Make a clamp that fixes an 8 mm barrel switch in a robot gripper and keeps the switch's plastic holder from dropping out; 1,800 are needed a year. It sits on a flat of the aluminium housing, 24.6 mm wide and 10 mm high, from which distances count outward: the switch stands upright with its axis 1 mm out, in a holder 11.5 mm across whose window, 9.8 mm high, is open from the flat outward. The switch must not slide when its lead is tugged, and the clamp may reach 9 mm out.

At 1,800 a year a small mould pays, and PA6-GF30 is stiff enough to clamp the barrel. The block is 22.5 mm wide, 9.6 mm high and 7.7 mm thick. Its height fills the holder's window with 0.2 mm to spare, and that locks the holder.

The switch's seat is an arc of 4 mm radius, set 0.35 mm too shallow: its crown is 4.65 mm from the flat, while the barrel reaches 5 mm. Tightening the screws therefore pinches the barrel. They get 0.05 N m and no more: at about 100 N a screw, 7.8 mm from the middle, the 3.05 mm of plastic over the crown bends at 52 MPa, about half of what moist PA6-GF30 bears. A gap stays under the block's ends; screws tightened until it shuts would overload the block.

The mould parts at the face toward the housing. The outside has 1° of draft, and the seat's flanks lean 5°, so that the mould's halves can shut on each other there. Two M2.5 screws stand 7.8 mm from the middle in 5 mm counterbores, which leave 0.8 mm of wall at the ends.

The part in build123d (millimetres):

```python
"""Sensor bracket. Locks the switch's holder and, through the holder's window, pinches the switch: z outward from the flat, y across it.

SENSOR_R, BRACKET_SEAT_R and BRACKET_R count from the gripper's central axis, which lies 29 behind the flat.
"""

import math
from build123d import *

SENSOR_R, SWITCH_D = 30, 8
BRACKET_SEAT_R, BRACKET_PINCH, BRACKET_R = 29, 0.35, 36.7
BRACKET_W = 22.5
BRACKET_H = 9.6
BRACKET_DRAFT = 1
SHUT_OFF_ANGLE = 5  # the lean of the switch's seat, where the mould's halves shut on each other
BRACKET_SCREW_Y = 7.8
BRACKET_HOLE_D, BRACKET_HEAD_D, BRACKET_HEAD_DEPTH = 2.9, 5, 2.2  # the head has more play than the shank


def polar(radius, angle, across=0):
    """The point that lies radius out along a direction, and across to its left."""
    c, s = math.cos(math.radians(angle)), math.sin(math.radians(angle))
    return radius * c - across * s, radius * s + across * c


BRACKET_T = BRACKET_R - BRACKET_SEAT_R


def switch_seat():
    """The section of the bracket's seat for a switch: an arc that runs out in two leaning flanks."""
    sensor_z, half = SENSOR_R - BRACKET_SEAT_R - BRACKET_PINCH, SWITCH_D / 2
    y, rise = polar(half, SHUT_OFF_ANGLE)
    z = sensor_z + rise
    foot = y + z * math.tan(math.radians(SHUT_OFF_ANGLE))
    with BuildSketch(Plane.YZ) as section:
        with BuildLine():
            Polyline((-y, z), (-foot, 0), (foot, 0), (y, z))
            ThreePointArc((y, z), (0, sensor_z + half), (-y, z))
        make_face()
    return section.sketch


with BuildPart() as bracket:
    with BuildSketch():
        Rectangle(BRACKET_H, BRACKET_W)
    extrude(amount=BRACKET_T, taper=BRACKET_DRAFT)
    extrude(switch_seat(), amount=BRACKET_H, both=True, mode=Mode.SUBTRACT)
    with Locations(*[(0, side * BRACKET_SCREW_Y, BRACKET_T) for side in (-1, 1)]):
        CounterBoreHole(BRACKET_HOLE_D / 2, BRACKET_HEAD_D / 2, BRACKET_HEAD_DEPTH)

result = bracket.part
```
